A small upper floor carries a drone's radios above its flight controller. Positions are from the craft's centre, x to the left and y aft, in mm.

- It stands on four M3 posts at x = ±42, y = -82 and -5.
- A rod antenna, 157 tall and 16 g, has a 6.35 threaded panel socket at (-8, -90).
- A telemetry radio, 26 x 36 and 12 g, is stuck down, centred at (-27, -59).
- A holder for two whip antennas takes M3 screws at (0, -46) and (0, -64). Its two thin leads go down between them.
- The flight controller's plug sockets lie below, in rows at x = ±14 from y = -32 to 12. They must be reachable from above with this floor in place.
- It must not screen the 2.4 GHz whips or the receiver below.
- 50 a year; landings at four times the weight.

The radios rule out a conducting sheet, so this is phenolic laminate, drilled and routed in one set-up. The load is tens of grams, and 2 mm is enough.

The plug sockets decide the outline. The floor proper ends at y = -40, and only two strips, 10 mm wide, run aft to the rear posts. Between them the flight controller lies open. At the front a nose reaches to y = -97 to surround the rod antenna's 6.5 mm hole.

A 14 x 5 mm slot between the whip holder's screws lets both leads down. Opposite the telemetry radio, where nothing stands, a 22 x 30 mm window saves weight. Outer and inner corners carry 4 mm radii.

The model, in CadQuery:

```python
"""Radio deck."""

import cadquery as cq

M3_PLATE = 3.2  # in plates
PLATE_T = 2
POST_X = 42
POST_YS = (-82, -5)
POST_LUG = 5
RADIO_DECK_END = -40  # behind it the flight controller's sockets lie open
TELEMETRY_AT = (-27, -59)
ANTENNA_AT = (-8, -90)
SMA_HOLE = 6.5
WHIP_Y = -55
WHIP_SCREW_Y = 9
SIDES = (1, -1)


def both_sides(half):
    """A closed outline from its right half."""
    return half + [(-x, y) for x, y in reversed(half) if x]


front, back, side, inner = POST_YS[0] - POST_LUG, POST_YS[1] + POST_LUG, POST_X + POST_LUG, POST_X - POST_LUG
telemetry_window = cq.Sketch().rect(22, 30).vertices().fillet(4)

result = (
    cq.Workplane("XY")
    .polyline(both_sides([(16, front - 10), (24, front), (side, front), (side, back), (inner, back), (inner, RADIO_DECK_END + 6), (inner - 6, RADIO_DECK_END)]))
    .close()
    .extrude(PLATE_T)
    .edges("|Z")
    .fillet(4)
    .faces(">Z")
    .workplane(origin=(0, 0, PLATE_T))
    .pushPoints([(sx * POST_X, y) for y in POST_YS for sx in SIDES] + [(0, WHIP_Y + WHIP_SCREW_Y), (0, WHIP_Y - WHIP_SCREW_Y)])
    .hole(M3_PLATE)
    .pushPoints([ANTENNA_AT])
    .hole(SMA_HOLE)  # SMA bulkhead socket
    .pushPoints([(0, WHIP_Y)])
    .slot2D(14, 5)
    .cutBlind(-PLATE_T)
    .pushPoints([(-TELEMETRY_AT[0], TELEMETRY_AT[1] - 3)])
    .placeSketch(telemetry_window)
    .cutBlind(-PLATE_T)
)
```
